A push rod drives a robot's forearm through a roller bearing held in a fork, and this pin carries that bearing. The fork has two aluminium sides, each 8 thick with a Ø25 hole, and is 70 wide outside. From the outer face where the pin enters, the bearing's inner ring, bore 20, lies from 21 to 51. From the other side comes a cup with a bore of 20.04, whose floor is at 69.5; an M8 screw through it pulls pin and cup together on the ring. The load reaches 15.5 kN across the pin and reverses. Outside each side there are 13 mm of room. One per robot, 100 a year.

Bending sizes this pin. With 15.5 kN spread over the 30 mm ring and supports 62 apart, the middle sees 7.75 kN × 23.5 mm = 182 N m. On Ø20 that is 232 MPa, reversing, so I turn it from 42CrMo4 and plate it against rust.

A sharp corner where the shoulder meets the journal would be too weak. Bending there is 7.75 kN × 17 mm = 132 N m, or 168 MPa, and a sharp corner at least doubles it to some 340; hardened and tempered to 1000 MPa, a turned pin of this steel stands about 330 reversing. So the shoulder's face has an undercut 1.5 deep, with a radius of 1.5 running out into the journal. That radius raises the 168 MPa only some 1.7 times, to 285, a seventh under what the pin stands, and the ring keeps a flat seat from Ø23 outward.

A shoulder of Ø24.98 fills the fork's hole and runs 21 in, where it stops against the ring. A head of Ø32 × 3 bears on the fork's side. It has two flats 27 across, for a spanner that holds the pin while the M8 screw is tightened; with a plain round head nothing would, as the ring turns on its rollers. The Ø20 journal goes on to 68, which is 1.5 short of the cup's floor, so the screw clamps the ring and never bottoms. The M8 thread is 16 deep and its core hole ends just inside the ring, well away from the highest stress.

CAD program (OpenSCAD, mm):

```openscad
// Tail pin.

$fn = 96;

SEAT_LIP = 3;
SEAT_RIM = 5;
EYE_BEARING = [20, 42, 30];      // NNF 5004
PIN_D = 20;
PIN_SHOULDER = 25;
EYE_W = SEAT_LIP + EYE_BEARING[2] + SEAT_RIM;
FOREARM_W = 70;
PITCH = 1.25;                    // M8
LEAD = 0.5;                      // lead-in chamfer of seats and spigots
eps = 0.01;

EYE_BACK = EYE_W / 2 - SEAT_RIM; // from the fork's middle to the ring's end that the pin's shoulder meets
journal = PIN_D;
shoulder = PIN_SHOULDER;
shoulder_length = FOREARM_W / 2 - EYE_BACK;
length = FOREARM_W - 2;
head = [PIN_SHOULDER + 7, 3];
flats = 27;                      // across the head, for a spanner
undercut = 1.5;                  // its depth in the shoulder's face, and its radius into the journal

function core(size) = round((size - PITCH + 0.01) * 10) / 10;

// Blind tapped hole, down from face to end; the core hole runs two pitches further.
module tapped(size, face, end) {
    translate([0, 0, end])
        cylinder(d = size, h = face - end + eps);
    translate([0, 0, end - 2 * PITCH])
        cylinder(d = core(size), h = face - end + 2 * PITCH + eps);
}

module profile() {
    polygon(concat(
        [
            [0, -head[1]],
            [head[0] / 2 - LEAD, -head[1]],
            [head[0] / 2, -head[1] + LEAD],
            [head[0] / 2, 0],
            [(shoulder - 0.02) / 2, 0],
            [(shoulder - 0.02) / 2, shoulder_length],
            [journal / 2 + undercut, shoulder_length]
        ],
        [for (a = [270 : -7.5 : 180])
            [journal / 2 + undercut + undercut * cos(a), shoulder_length + undercut * sin(a)]],
        [
            [journal / 2, length - LEAD],
            [journal / 2 - LEAD, length],
            [0, length]
        ]
    ));
}

difference() {
    intersection() {
        rotate_extrude() profile();
        cube([2 * head[0], flats, 3 * length], center = true);   // only the head is wider than its flats
    }
    tapped(8, length, length - 16);
}
```
